A suction pad for lifting glass needs a stiff back. Eight go on each lifter, whose mass counts against a small crane, so one back may weigh 2 kg at most.

Datum: the pad's centre.
- Glass side: a rubber seal, 330 mm across its lip, is moulded onto the back over 280 mm. It must not peel off at the edge.
- Other side: a holder plate, 80 x 196 x 4.8 mm, held by four M8 x 16 bolts at (±30, ±85), with 2 mm washers under their heads. The bolts may not reach the rubber.
- A G1/4 hose elbow at (68, 68) draws the air.
- Vacuum: normally -72 kPa.
- Pull from the holder: up to 2.2 kN.
- Outdoors, wet. 1,200 a year.

Mass settles the material. The finished disc is about 545 cm³: 4.3 kg in steel, 1.5 kg in aluminium 6061-T6.

Thickness comes from the threads. With one washer each, the bolts pass 6.8 mm of washer and holder, which leaves 9.2 mm to screw in. A 9.53 mm plate takes all of that, but then ends only 0.3 mm beyond the bolt's tip. That is too little: a bolt may be 0.35 mm over length and its washer 0.2 mm under thickness, which puts the tip 0.25 mm into the rubber. So each head must get a second 2 mm washer before the holder is bolted on, and the holder's designer is asked for it. That leaves 7.2 mm to screw in, and 2.3 mm between tip and rubber, or 1.5 mm with a long bolt and two thin washers. M8 then has nearly six turns and G1/4 about seven, plenty for under 0.6 kN a bolt.

The disc is cut from plate and its rim is milled true at 280 mm. A step 3 mm wide and 3 mm deep runs round the edge on the holder's side. The rubber flows over the rim into it and is hooked on as well as bonded. Plugs keep it out of the five threads while it is moulded. A recess of 120 mm, 3 mm deep, leaves the holder bearing at its two ends, next to the bolts. The coat is masked where the rubber bonds.

CAD program (build123d, mm):

```python
"""Pad plate."""

from build123d import *

T10 = 9.53
G14 = dict(d=11.8, tap=13.16, pitch=1.337)  # G1/4, ISO 228
M8 = dict(d=6.8, tap=8)
PAD_BACK_D = 280
PAD_RECESS_D = 120
PAD_RECESS = 3
PAD_REBATE = 3
PAD_BOLTS = [(x, y) for x in (-30, 30) for y in (-85, 85)]  # M8 x 16; each needs two 2 mm washers, to end short of the rubber
PAD_PORT = (68, 68)
UP = (Align.CENTER, Align.CENTER, Align.MIN)
DOWN = (Align.CENTER, Align.CENTER, Align.MAX)


def hole(at, along, depth, **sizes):
    return dict(at=list(at), along=list(along), depth=depth, **sizes)


def drilled(holes):
    """What drill, tap and reamer take out."""
    tools = []
    for h in holes:
        plane, r = Plane(origin=h["at"], z_dir=h["along"]), h.get("ream", h["d"]) / 2
        tools += [Solid.make_cylinder(r, h["depth"], plane), Solid.make_cone(r, 0, 0.6 * r, plane.offset(h["depth"]))]
        if "tap" in h:
            tools.append(Solid.make_cylinder(h["tap"] / 2, h["tap_depth"], plane))
    return tools


def through(points, thickness, **sizes):
    """Holes through a plate that lies on z = 0."""
    more = dict(tap_depth=thickness + 3) if "tap" in sizes else {}
    return [hole((x, y, thickness), (0, 0, -1), thickness + 6, **sizes, **more) for x, y in points]


PAD_PLATE_HOLES = through(PAD_BOLTS, T10, **M8) + through([PAD_PORT], T10, **G14)

with BuildPart() as plate:
    Cylinder(PAD_BACK_D / 2, T10 - PAD_REBATE, align=UP)
    Cylinder(PAD_BACK_D / 2 - PAD_REBATE, T10, align=UP)
    with Locations((0, 0, T10)):
        Cylinder(PAD_RECESS_D / 2, PAD_RECESS, align=DOWN, mode=Mode.SUBTRACT)
    add(drilled(PAD_PLATE_HOLES), mode=Mode.SUBTRACT)

result = plate.part
```
